- End closure of a dry electronics housing under water; all its cables pass here. 20 a year.
- Datum: the tube's end face, z into the tube.
- Tube: 170 mm outside; 162 bore for the first 9 mm, then a lead-in of 20 degrees to a 160 seal bore from z = 11.75 to 30. Four 4.5 mm holes for M4 at z = 6, at 45 degrees and every 90.
- Eleven fittings: M10 shank 20 long, 16 mm hexagon, 5 mm nuts inside; plugs of 15 mm are turned by hand.
- Electronics tray: its foot, 120 mm wide and from y = 0 to 26, bears at z = 4, with M4 screws at (±45, 18).
- Earth stud: M4 at (-47, -40); its lug has teeth that bite through anodising.
- Outside pressure 4.5 bar; fresh and salt water.
- It must be opened on the bench without damage to the seals.

Two seals on a spigot need a true round surface, so the cap is turned from aluminium 6061-T6, then drilled, milled for the two slots under the flange, and anodised.

Two O-rings of 3.5 mm lie in grooves of 154.4 mm, which squeezes them by a fifth in the 160 bore. Outside pressure pushes the cap home; the four radial M4 screws only hold it.

The end is 14 mm thick: with a 5 mm nut that uses 19 of the fittings' 20 mm. Over the 136 mm hollow the stress is 1.24 x 0.45 x (68 / 14)² = 13 MPa, and about 22 where the holes leave 15.8 mm of each 26. The M4 holes in the floor are blind, with 4.4 mm left under them.

The eleven ports stand in three rows. Within a row they are 26 mm apart, so 11 mm stay free between plugs for fingers. The tray's foot fits in the hollow. Two slots, 3 mm high, under the flange take a screwdriver outside the seals.

CAD program (OpenSCAD, mm):

```openscad
// Penetrator cap.

$fn = 96;
eps = 0.01;

CLEAR = 10.2;        // clearance hole for M10
THREAD_PITCH = 0.7;  // M4

HOUSING_D = 170;
HOUSING_BORE = 160;
SEAL_PLAY = 0.1;
CAP_FLANGE = 10;
CAP_SPIGOT = 28;
CAP_FLOOR = 4;
CAP_HOLLOW = 136;
CAP_CORD = 3.5;
CAP_GROOVES = [13, 20];
CAP_SCREW_Z = 6;
CAP_SCREW_TAP = 7.2;
CAP_SCREW_ANGLES = [45:90:315];
FLOOR_TAP = 8.2;
EARTH_STUD = [-47, -40];
// a tube's mouth is wider than the O-rings, which so pass the screws' holes unharmed
CAP_LAND = 9;
SEAL_RELIEF = 1;
// two slots between each cap's flange and its tube take a screwdriver, outside the spigot by the second size
PRY_GAP = 3;
PRY_CLEAR = 0.5;
TOP_ROW = 38;
MIDDLE_ROW = -20;
LOW_ROW = -46;
COLUMNS = [-39, -13, 13, 39];
LOW_COLUMNS = [-26, 0, 26];
PORTS = [
    for (v = [TOP_ROW, MIDDLE_ROW], u = COLUMNS) [u, v],
    for (u = LOW_COLUMNS) [u, LOW_ROW]
];
FOOT_SCREWS = [[-45, 18], [45, 18]];

taps = concat(FOOT_SCREWS, [EARTH_STUD]);

// A blind tapped hole down from the origin, with two pitches of core hole under it.
module tapped(d, depth) {
    translate([0, 0, -depth])
        cylinder(d = d, h = depth + eps);
    translate([0, 0, -depth - 2 * THREAD_PITCH])
        cylinder(d = d - THREAD_PITCH, h = 2 * THREAD_PITCH + eps);
}

// Two flats on a round piece, at +x and -x, from the height foot upward.
module cut_flats(across, foot) {
    for (a = [0, 180])
        rotate([0, 0, a])
            translate([across / 2, -across / 2, foot])
                cube(across);
}

module cap_outside(d, bore, flange, land, spigot) {
    r = (bore - SEAL_PLAY) / 2;
    polygon([
        [0, -flange],
        [d / 2 - 1, -flange],
        [d / 2, 1 - flange],
        [d / 2, 0],
        [r + SEAL_RELIEF, 0],
        [r + SEAL_RELIEF, land],
        [r, land + SEAL_RELIEF],
        [r, spigot - 1],
        [r - 1, spigot],
        [0, spigot]
    ]);
}

// Sections of grooves that squeeze their O-rings by a fifth.
module grooves(bore, cord, places) {
    d = bore - 1.6 * cord;
    width = round(13.2 * cord) / 10;
    for (z = places)
        translate([d / 2, z])
            square([bore - d / 2, width]);
}

module turned_cap() {
    rotate_extrude($fn = 360)
        difference() {
            cap_outside(HOUSING_D, HOUSING_BORE, CAP_FLANGE, CAP_LAND, CAP_SPIGOT);
            grooves(HOUSING_BORE, CAP_CORD, CAP_GROOVES);
            translate([-1, CAP_FLOOR])
                square([CAP_HOLLOW / 2 + 1, CAP_SPIGOT]);
        }
}

difference() {
    turned_cap();

    cut_flats(HOUSING_BORE + 2 * (SEAL_RELIEF + PRY_CLEAR), -PRY_GAP);

    for (port = PORTS)
        translate([port[0], port[1], -CAP_FLANGE - eps])
            cylinder(d = CLEAR, h = CAP_FLOOR + CAP_FLANGE + 2 * eps);

    for (p = taps)
        translate([p[0], p[1], CAP_FLOOR])
            tapped(4, FLOOR_TAP);

    for (a = CAP_SCREW_ANGLES)
        rotate([0, 0, a])
            translate([HOUSING_BORE / 2 + SEAL_RELIEF, 0, CAP_SCREW_Z])
                rotate([0, 90, 0])
                    tapped(4, CAP_SCREW_TAP);
}
```
